Under the upright hollow reducer of a robot's base, this case holds the motor and encloses two spur gears in oil. Measured from the reducer's axis and rear face, the reducer has a 64 mm spigot 2 mm high and M5 threads at x, y = (-36, ±30) and (6, ±46), and its gear, 60 mm over the tips and 12 mm wide, begins 4 mm below the face; the motor's axis is at x = 52, with a 70 mm pilot, four M5 on a 90 mm circle and a 48 mm pinion that ends 34.5 mm above the flange and 0.5 mm above the gear. A 33 mm cable tube turns in the centre and its wires leave below, where a tie post with an M6 stud stands at (-6, 27); the case must stay within 98 mm of the axis, and the yearly need is 300.

The gears set the height. The motor's flange lies 34 mm below the gear's upper face, and that face 4 mm below the reducer, so the case is 38 mm high. I mill it from 6061 block, from both sides, which needs no pattern and gives flat joint faces; flange sealant makes them oil-tight.

A 64 mm room fits the reducer's spigot, and a 52 mm room takes the pinion; both leave 2 mm round the teeth. The floor has a 45 mm seat for a lip seal on the cable tube. The 29 mm wire opening below it is set 1 mm away from the motor, which leaves 3.5 mm to the motor's pilot.

Oil stands up to the lower edge of the level plug's thread, 26.5 mm above the motor face. That wets the lowest 4.5 mm of the gear's 12 mm teeth. A drain plug sits low beside the pinion. The motor screws into M5 threads in the underside, and four through holes take the screws to the reducer. The tie post's M6 thread comes out through the 12 mm floor, 14.5 mm under the oil's surface. Round a dry stud the oil would seep out on the wires and sink to that floor, 10 mm below the gear. I therefore set the stud in medium-strength thread locker, which seals the hole; it goes in on the bench, while the thread is clean and free of oil. The model notes the thread locker and the flange sealant.

The model, in build123d:

```python
"""A1 gear case."""

import math
from collections import namedtuple
from build123d import *

STOCK = 2  # left on cast faces that are machined
PITCH = {3: 0.5, 4: 0.7, 5: 0.8, 6: 1, 8: 1.25, 10: 1.5, 12: 1.75}
CLEAR = {3: 3.4, 4: 4.5, 5: 5.5, 6: 6.6, 8: 9, 10: 11, 12: 13.5}
PLUG = (8, 1, 8)  # DIN 906: thread, pitch, length
Motor = namedtuple("Motor", "side flange pilot circle screw stator brake_d brake cap_d cap shaft_d shaft")
LARGE_MOTOR = Motor(80, 8, 70, 90, 5, 70, 72, 30, 56, 20, 16, 34)
PILOT_H = 2.5
Gears = namedtuple("Gears", "module wheel pinion width hub screw backlash")  # backlash: of the module, off each tooth
A1_GEARS = Gears(1, 58, 46, 12, 32, (4, 8), 0.05)
A4_GEARS = Gears(0.8, 40, 20, 8, 13.5, (3, 3), 0.05)
PINION_LEAD = 0.5  # a motor's pinion stands so far ahead of its wheel, clear of the circlip
A1_MOTOR_OFF, A4_MOTOR_OFF = (g.module * (g.wheel + g.pinion) / 2 for g in (A1_GEARS, A4_GEARS))
TUBE_SEALS, TUBE_SEAL_Z = {"A1": (33, 45, 7), "A4": (18, 24, 3)}, 5  # in the floors of the gear cases
A1_CASE_H, A1_CASE_SCREWS, A1_SPIGOT = 38, [(-36, -30), (-36, 30), (6, -46), (6, 46)], 64
A1_FILL_Z, A1_DRAIN_Z = 30, 8.5
A1_POST = (-6, 27)
POST_STUD = (6, 12)  # thread and depth; the hole opens into the oil, and medium-strength thread locker on the stud seals it
Cut = namedtuple("Cut", "kind note side top floor points d other")


def spot(side, level, point=(0, 0)):
    place = list(point[:2])
    place.insert("XYZ".index(side[-1]), level)
    return Vector(*place)


def sign(side):
    return -1 if side[0] == "-" else 1


def polar(r, angle, centre=(0, 0)):
    return centre[0] + r * math.cos(math.radians(angle)), centre[1] + r * math.sin(math.radians(angle))


def bolt_circle(d, count, centre=(0, 0)):
    return [polar(d / 2, (k + 0.5) * 360 / count, centre) for k in range(count)]


def outline(corners, side="Z", level=0):
    """A face through corners (u, v) or (u, v, radius)."""
    points, turns = [spot(side, level, c) for c in corners], []
    for k, corner in enumerate(corners):
        p, r = points[k], corner[2] if len(corner) > 2 else 0
        a, b = (points[k - 1] - p).normalized(), (points[(k + 1) % len(points)] - p).normalized()
        half = math.acos(max(-1, a.dot(b))) / 2
        turns.append([p + a * (r / math.tan(half)), p + (a + b).normalized() * (r / math.sin(half) - r), p + b * (r / math.tan(half))] if r else [p])
    edges = []
    for turn, following in zip(turns, turns[1:] + turns[:1]):
        if len(turn) == 3:
            edges.append(Edge.make_three_point_arc(*turn))
        if (following[0] - turn[-1]).length > 1e-6:
            edges.append(Edge.make_line(turn[-1], following[0]))
    return Face(Wire(edges))


def shrunk(corners, by):
    """An anticlockwise outline moved inward."""
    points, out = [Vector(*c[:2]) for c in corners], []
    for k, corner in enumerate(corners):
        a, b = (points[k] - points[k - 1]).normalized(), (points[(k + 1) % len(points)] - points[k]).normalized()
        p = points[k] + Vector(-a.Y - b.Y, a.X + b.X) * (by / (1 + a.dot(b)))
        out.append((p.X, p.Y, corner[2] - math.copysign(1, a.cross(b).Z) * by))
    return out


def prism(axis, corners, a, b):
    return Solid.extrude(outline(corners, axis, a), spot(axis, b - a))


def rod(axis, centre, d, a, b):
    return Solid.make_cylinder(d / 2, abs(b - a), Plane(spot(axis, min(a, b), centre), z_dir=spot(axis, 1)))


def bored(note, side, top, floor, centre, d, cored=0):
    return Cut("bore", note, side, top, floor, [centre], d, cored)


def recessed(note, side, top, floor, centre, d, cored=0):
    return Cut("recess", note, side, top, floor, [centre], d, cored)


def drilled(note, side, top, floor, points, d):
    return Cut("drill", note, side, top, floor, points, d, 0)


def tapped(note, side, top, floor, points, d, pitch=0):
    return Cut("tap", note, side, top, floor, points, d, pitch or PITCH[d])


def removed(cut):
    """The solids that a machined feature takes away."""
    kind, _, side, top, floor, points, d, other = cut
    if kind == "pocket" and other:
        room = prism(side, points, top, floor)
        return [room.fillet(other, room.faces().sort_by(Axis((0, 0, 0), spot(side, sign(side))))[0].edges())]
    if kind == "trim":
        return [prism(side, shrunk(points, -3 * STOCK), top, floor) - prism(side, points, top, floor)]
    if kind in ("face", "pocket"):
        return [prism(side, points, top, floor)]
    if kind == "steps":
        return [prism("Z", [*points, (points[-1][0], top), (points[0][0], top)], *other)]
    if kind == "spigot":
        return [rod(side, points[0], other, top, floor) - rod(side, points[0], d, top, floor)]
    if kind == "groove":
        r, start, end = other
        at = lambda radius, angle, centre=points[0]: spot(side, top, polar(radius, angle, centre))
        arcs = [[at(r + way * d / 2, a) for a in (start, (start + end) / 2, end)] for way in (1, -1)]
        arcs += [[at(r + d / 2, a), at(d / 2, a + turn, polar(r, a, points[0])), at(r - d / 2, a)] for a, turn in ((start, -90), (end, 90))]
        return [Solid.extrude(Face(Wire([Edge.make_three_point_arc(*arcs[k]) for k in (0, 3, 1, 2)])), spot(side, floor - top))]
    if kind in ("tap", "ream"):
        core, further = (d - other, 2 * other) if kind == "tap" else (d - 0.2, 1)
        return [rod(side, p, d, top, floor) + rod(side, p, core, floor, floor - sign(side) * further) for p in points]
    if kind in ("notch", "cone"):
        return [rod(side, p, d, top, top + sign(side)) + Solid.make_cone(d / 2, 0, abs(top - floor), Plane(spot(side, top, p), z_dir=spot(side, -sign(side)))) for p in points]
    if kind == "bore":
        mouth = Solid.make_cone(d / 2 + 0.5, d / 2, 0.5, Plane(spot(side, top, points[0]), z_dir=spot(side, -sign(side))))
        return [rod(side, points[0], d, top, floor) + mouth]
    return [rod(side, p, d, top, floor) for p in points]


def machine(cuts):
    """Takes the features off the part that is being built."""
    add([solid for cut in cuts for solid in removed(cut)], mode=Mode.SUBTRACT)


A1_CASE = [(-46, -36, 10), (-8, -55, 12), (20, -55, 10), (38, -39, 14), (90, -39, 7), (90, 39, 7), (38, 39, 14), (20, 55, 10), (-8, 55, 12), (-46, 36, 10)]


def gear_case_cuts(high, floor, wheel_room, motor, offset, pinion_room, seal, way_at, cable_way, screws, screw):
    """The motor's face is z = 0, and the reducer's back is the top. Flange sealant shuts both joints."""
    return [
        bored("Room for the wheel, on the reducer's spigot", "+Z", high, floor, (0, 0), wheel_room),
        bored("Seat of the tube seal", "+Z", floor, TUBE_SEAL_Z, (0, 0), seal[1]),
        drilled("Screws to the reducer", "+Z", high, -0.5, screws, CLEAR[screw]),
        bored("Cable way", "-Z", 0, TUBE_SEAL_Z + 0.5, way_at, cable_way),
        recessed("Room for the pinion", "-Z", 0, motor.shaft + PINION_LEAD + 1, (offset, 0), pinion_room),
        bored("Pilot of the motor", "-Z", 0, PILOT_H + 0.5, (offset, 0), motor.pilot, pinion_room),
        tapped("Motor", "-Z", 0, floor + 2, bolt_circle(motor.circle, 4, (offset, 0)), motor.screw),
    ]


def a1_case_cuts():
    return [*gear_case_cuts(A1_CASE_H, 12, A1_SPIGOT, LARGE_MOTOR, A1_MOTOR_OFF, 52, TUBE_SEALS["A1"], (-1, 0), 29, A1_CASE_SCREWS, 5),
            tapped("Cable post", "-Z", 0, POST_STUD[1] + 2, [A1_POST], POST_STUD[0])]


def a1_plug_cuts():
    back, side = A1_CASE[0][0], A1_CASE[3][1]
    return [tapped("Fill and level plug", "-X", back, back + 17, [(0, A1_FILL_Z)], *PLUG[:2]), tapped("Drain plug", "-Y", side, side + 16, [(A1_MOTOR_OFF, A1_DRAIN_Z)], *PLUG[:2])]


corners = A1_CASE
high = A1_CASE_H
cuts = a1_case_cuts() + a1_plug_cuts()

with BuildPart() as part:
    extrude(outline(corners), high, dir=(0, 0, 1))
    machine(cuts)

result = part.part
```
